This part holds PCR tubes and takes them from 4 to 99 °C, with a gradient across the columns. Measure from the middle of its underside.

It takes 96 tubes of 0.2 ml (17 degree cone, 9 mm pitch), loose or as a plate with 111 x 75 mm free inside its skirt, and at least 60 thin-walled 0.5 ml tubes, whose barrels need 8.1 mm.

Three Peltier modules, 35 x 70 mm, lie below at x 0 and ±36. Two M4 screws through each, at y ±22.5, pull with 840 N apiece. The modules give about 510 W at peak; we want 3 K/s.

A deck surrounds it, underside at z 3.85, opening 108 x 72 mm, and must squeeze a 2 mm gasket by a third. From the rear come a probe for each third, 1.8 x 1.5 x 40 mm, and a thermal fuse, 14 x 4.6 x 1.5 mm.

Spills and ethanol are usual. 1,500 a year.

Heat capacity decides the shape. With only its wells cut, the block would hold 100 cm³. So 150 stepped blind holes are drilled from below, narrowing from 5.2 to 3 mm as the wells beside them widen, with about 0.5 mm left between. That leaves 75 cm³: 75 x 2.7 x 0.9 = 182 J/K, and 510 / 182 = 2.8 K/s, slightly short of the wish.

It is milled from 6061, which conducts well and withstands water and ethanol.

The body, 106.5 x 70.5 mm, stands inside a plate's skirt. Between the 96 wells with 5.6 mm mouths fit 77 for 0.5 ml tubes, 6.36 mm from their neighbours. Mouths of 8.1 mm would break through (4.05 + 2.8 = 6.85), so they are 6.5 mm and hold only the cone. The web at the top is 0.3 mm.

The 2.5 mm flange leaves 1.35 mm for the gasket. Probes and fuse lie in 1.6 mm recesses, just clear of the modules.

CAD program (FreeCAD, mm):

```python
"""Block. Here z = 0 is the deck's top, 5.85 mm above the block's underside; +y is the rear."""

import math

import FreeCAD as App
import Part
from FreeCAD import Vector

DECK_T = 2
WELL_PITCH, WELL_CONE = 9, 17  # tube 0.2 hole
SMALL_WELL = (5.6, 10.2)  # mouth, depth
LARGE_WELL = (6.5, 13)  # takes the cone of a 0.5 ml tube; a mouth of 8.1 for its barrel would break into the four small wells round it
SMALL_GRID, LARGE_GRID = (12, 8), (11, 7)
BLOCK_L, BLOCK_W, BLOCK_TOP, BLOCK_R = 106.5, 70.5, 11, 3  # inside the skirt of an SBS plate
FLANGE_L = 118
FLANGE_W = 80
FLANGE_T = 2.5
GASKET_T = 2
SQUEEZE = 0.65
FLANGE_TOP = -DECK_T - GASKET_T + SQUEEZE
BLOCK_Z = FLANGE_TOP - FLANGE_T
ZONES = [k * 4 * WELL_PITCH for k in (-1, 0, 1)]
SENSORS, GROOVE_W, GROOVE_D = [k * WELL_PITCH for k in (-4.5, 0.5, 4.5)], 2, 1.6
CUTOUT_X, CUTOUT_W, CUTOUT_L, CUTOUT_R = -WELL_PITCH, 5, 14, 1.1
CLAMP_Y = 2.5 * WELL_PITCH
CLAMPS = [(x, y) for x in ZONES for y in (-CLAMP_Y, CLAMP_Y)]  # two through each module
CLAMP_THREAD = 7
CORE_D, CORE_DEPTH = 4.2, 8  # blind holes that lighten the block
CORE_STEPS = [(5.2, 4.3), (CORE_D, CORE_DEPTH), (3, 11.8)]  # diameter and depth, following the wells' cones


def lean(height, angle):
    return abs(height) * math.tan(math.radians(angle))


def boss(d, root, end, draft=0.5):
    """A drafted round boss or hole along z, d across at its free end."""
    return Part.makeCone(d / 2 + lean(end - root, draft), d / 2, abs(end - root), Vector(0, 0, root), Vector(0, 0, end - root))


def rounded_box(length, width, height, radius, center):
    """A box with rounded upright edges, standing on center."""
    box = Part.makeBox(length, width, height, center - Vector(length / 2, width / 2, 0))
    upright = [e for e in box.Edges if abs(e.Vertexes[0].Z - e.Vertexes[1].Z) > height / 2]
    return box.makeFillet(radius, upright)


def groove(x):
    """A sensor's groove, from its round end at the middle out through the flange's edge."""
    r = GROOVE_W / 2
    end = Part.Arc(Vector(x - r, 0, BLOCK_Z), Vector(x, -r, BLOCK_Z), Vector(x + r, 0, BLOCK_Z)).toShape()
    sides = Part.makePolygon([
        Vector(x + r, 0, BLOCK_Z),
        Vector(x + r, FLANGE_W, BLOCK_Z),
        Vector(x - r, FLANGE_W, BLOCK_Z),
        Vector(x - r, 0, BLOCK_Z),
    ])
    return Part.Face(Part.Wire([end] + sides.Edges)).extrude(Vector(0, 0, GROOVE_D))


def wells(columns, rows):
    return [((i - (columns - 1) / 2) * WELL_PITCH, (j - (rows - 1) / 2) * WELL_PITCH) for j in range(rows) for i in range(columns)]


def cores():
    """The places between the wells that no sensor, cut-out or screw takes."""
    places = wells(SMALL_GRID[0], LARGE_GRID[1]) + wells(LARGE_GRID[0], SMALL_GRID[1])
    return [(x, y) for x, y in places if not ((x, y) in CLAMPS or x in SENSORS and y >= 0 or abs(x - CUTOUT_X) < CUTOUT_W and y > FLANGE_W / 2 - CUTOUT_L - CORE_D)]


flange = rounded_box(FLANGE_L, FLANGE_W, FLANGE_T, BLOCK_R, Vector(0, 0, BLOCK_Z))
body = rounded_box(BLOCK_L, BLOCK_W, BLOCK_TOP - FLANGE_TOP, BLOCK_R, Vector(0, 0, FLANGE_TOP))
block = flange.fuse(body).removeSplitter()

for places, (mouth, depth) in ((wells(*SMALL_GRID), SMALL_WELL), (wells(*LARGE_GRID), LARGE_WELL)):
    well = boss(mouth - 2 * lean(depth, WELL_CONE / 2), BLOCK_TOP, BLOCK_TOP - depth, WELL_CONE / 2)
    block = block.cut([well.translated(Vector(x, y, 0)) for x, y in places])

# grooves for the sensors and the cut-out
cutout = rounded_box(CUTOUT_W, 2 * CUTOUT_L + 2, GROOVE_D, CUTOUT_R, Vector(CUTOUT_X, FLANGE_W / 2, BLOCK_Z))
block = block.cut([groove(x) for x in SENSORS] + [cutout])

for places, d, depth in (*[(cores(), *step) for step in CORE_STEPS], (CLAMPS, 3.3, CORE_DEPTH + 0.5), (CLAMPS, 4, CLAMP_THREAD)):  # the last two: M4
    block = block.cut([Part.makeCylinder(d / 2, depth, Vector(x, y, BLOCK_Z)) for x, y in places])

result = block
Part.show(result)
```
